The front end of a shaft coupling is a slit steel stub that expands inside a 23 mm bore. This part is drawn into the stub to spread its six jaws. Depths are from the stub's tip.

- The jaws' bore tapers from 20 mm at 0.5 deep to 18.7 mm at 3.5, then widens to 21.4 mm as far as a floor at 8.4.
- An M5 screw comes through the floor from behind; its end lies 1.4 from the tip.
- The screw pulls with 7 kN, and the joint must hold 11.6 Nm.
- When the screw is slackened and pushed, the part must come free.
- It must be able to move inward as the jaws spread.
- Quantity: 2,000 a year.

The taper follows the jaws: 20 to 18.7 mm over 3 mm, or 12° a side. That is steeper than the friction angle of steel on steel, about 6 to 9°, so a push frees it. At a friction of 0.1, 7 kN still gives about 25 Nm in the 23 mm bore.

A disc 3 mm thick would hold too little thread. A 12 mm boss behind it brings the length to 6.5 mm, and the screw engages 5.6 mm. The thread then sees 7000 / (π × 5 × 5.6 × 0.8) = 100 MPa in shear, which C45 carries unhardened. The boss ends 1.4 mm before the stub's floor, and that is the travel for spreading the jaws.

The piece is turned, tapped and parted from bar in one set-up, so thread and taper share an axis. It is blackened against rust.

The part in build123d (millimetres):

```python
"""Cone. Its wide face is at z = 0, which lies 0.5 deep from the stub's tip; z points into the stub."""

from build123d import *

cone_d = 20
cone_small_d = 18.7
cone_taper = 3
cone_boss_d, cone_len = 12, 6.5
cone_outside = [(cone_d, 0), (cone_small_d, cone_taper), (cone_boss_d, cone_taper), (cone_boss_d, cone_len, 0.4)]
cone_inside = [(5, 0), (5, cone_len)]


def outlines(outside, inside=None):
    """The outer and the inner line of a turned piece as (diameter, z), with their chamfers cut."""
    inside = inside or [(0, outside[0][1]), (0, outside[-1][1])]
    ring = [*outside, *inside[::-1]]
    cut = []
    for k, (d, z, *size) in enumerate(ring):
        ends = [(d, z)]
        if size:
            ways = [Vector((other[0] - d) / 2, other[1] - z).normalized() * size[0] for other in (ring[k - 1], ring[(k + 1) % len(ring)])]
            ends = [(d + 2 * way.X, z + way.Y) for way in ways]
        cut.append(ends)
    return [p for ends in cut[:len(outside)] for p in ends], [p for ends in cut[len(outside):] for p in ends][::-1]


def half_section(outside, inside=None):
    outer, inner = outlines(outside, inside)
    with BuildSketch(Plane.XZ) as half:
        Polygon(*[(d / 2, z) for d, z in [*outer, *inner[::-1]]], align=None)
    return half.sketch


with BuildPart() as cone:
    revolve(half_section(cone_outside, cone_inside), Axis.Z)

result = cone.part
```
